- Sits on the motor of an indexing table and drives a 72-tooth pulley through a T5 toothed belt, 25 mm wide.
- With the motor at 1,680 rpm, the driven pulley must turn at 570 to 600 rpm.
- Datum: shoulder of the motor shaft. The shaft is 19 mm in diameter and 40 mm long, with a key 6 x 6 x 32 mm from 4 to 36 mm and a thread in its end.
- The belt runs from 14 to 39 mm. A separate guide ring fills the shaft up to 13 mm; a retaining disc that also guides the belt presses from outside.
- Torque 3.6 N m, 8 N m when starting; it starts at every step.
- Dry, behind a cover. 400 a year.

Speed fixes the teeth: 72 × 585 / 1,680 gives 25, while 24 or 26 would leave the range. That makes a pulley of 38.9 mm outside diameter. Below the grooves, just over 5 mm of steel remains above the keyway, enough for a belt pull of 8 / 0.0199 = 400 N at the start.

Both guides are separate pieces, so the body is a plain cylinder. It can be turned from C45 bar, broached and hobbed straight through, with no flange in the hob's way.

It runs from 13 to 40.5 mm, which gives a 25 mm belt 2.5 mm of freedom. The last half millimetre stands beyond the shaft's end on purpose: the retaining disc then clamps the pulley against guide ring and shoulder, and doesn't bottom on the shaft.

The grooves are 1.95 mm deep with flanks for this tooth count. Belt teeth are soft, so the steel is left unhardened and only tumbled.

The model, in CadQuery:

```python
"""Small pulley. It lies along z; the shoulder of the motor shaft is at z = 227, and the shaft's end points to +z."""

import math
import cadquery as cq

BELT_PITCH = 5
SMALL_TEETH = 25
BELT_CORD = 0.425
GROOVE_W, GROOVE_DEPTH = 3.32, 1.95  # ISO 17396 T5, form N
GROOVE_HOB = 1.5
SMALL_GROOVES = (SMALL_TEETH, 25)
BREAK = 0.3
MOTOR_KEY = (6, 6, 32)
KEYWAY = {5: (3, 2.3, 0.4), 6: (3.5, 2.8, 0.4), 8: (4, 3.3, 0.4)}
PULLEY_X = (240, 267.5)
PULLEY_CHAMFER = 0.5
MOTOR_SHAFT_D = 19


def polar(r, angle):
    return r * math.cos(math.radians(angle)), r * math.sin(math.radians(angle))


def keyway_reach(key, d):
    return d / 2 + KEYWAY[key[0]][1]


def keyway(key, d, start, end):
    """The room of a broached keyway on the +x side of a bore."""
    return (
        cq.Workplane("XY", origin=(0, 0, start))
        .rect(keyway_reach(key, d), key[0], centered=(False, True))
        .extrude(end - start)
    )


def pitch_radius(teeth):
    return teeth * BELT_PITCH / 2 / math.pi


def tooth_gap(start, end, teeth, angle):
    """The room that a hob cuts between two involute teeth, centred on +x."""
    rim = pitch_radius(teeth) - BELT_CORD
    base_r = GROOVE_HOB * teeth / 2 * math.cos(math.radians(angle))
    root_r = rim - GROOVE_DEPTH
    outer_r = root_r + 2.35 * GROOVE_HOB

    def involute(r):
        roll = math.acos(base_r / r)
        return math.tan(roll) - roll

    def half_gap(r):
        return math.degrees(GROOVE_W / 2 / rim + involute(r) - involute(rim))

    radii = [root_r + (outer_r - root_r) * (k / 5) ** 1.5 for k in range(6)]
    lower = [polar(r, -half_gap(r)) for r in radii]
    upper = [polar(r, half_gap(r)) for r in radii]
    return (
        cq.Workplane("XY", origin=(0, 0, start))
        .spline(lower)
        .threePointArc((outer_r, 0), upper[-1])
        .spline(upper[::-1])
        .threePointArc((root_r, 0), lower[0])
        .close()
        .extrude(end - start)
    )


def pulley_blank(teeth, bore, start, end):
    """The turned ring, with chamfers at the bore and broken edges at the rim."""
    inner, outer = bore / 2, pitch_radius(teeth) - BELT_CORD
    return (
        cq.Workplane("XZ")
        .polyline([
            (inner + PULLEY_CHAMFER, start),
            (outer - BREAK, start),
            (outer, start + BREAK),
            (outer, end - BREAK),
            (outer - BREAK, end),
            (inner + PULLEY_CHAMFER, end),
            (inner, end - PULLEY_CHAMFER),
            (inner, start + PULLEY_CHAMFER),
        ])
        .close()
        .revolve(360, (0, 0), (0, 1))
    )


teeth, angle = SMALL_GROOVES
key = MOTOR_KEY
bore = MOTOR_SHAFT_D

part = pulley_blank(teeth, bore, *PULLEY_X)
gap = tooth_gap(*PULLEY_X, teeth, angle)
for k in range(teeth):
    part = part.cut(gap.rotate((0, 0, 0), (0, 0, 1), 360 * (k + 0.5) / teeth))

result = part.cut(keyway(key, bore, *PULLEY_X))
```
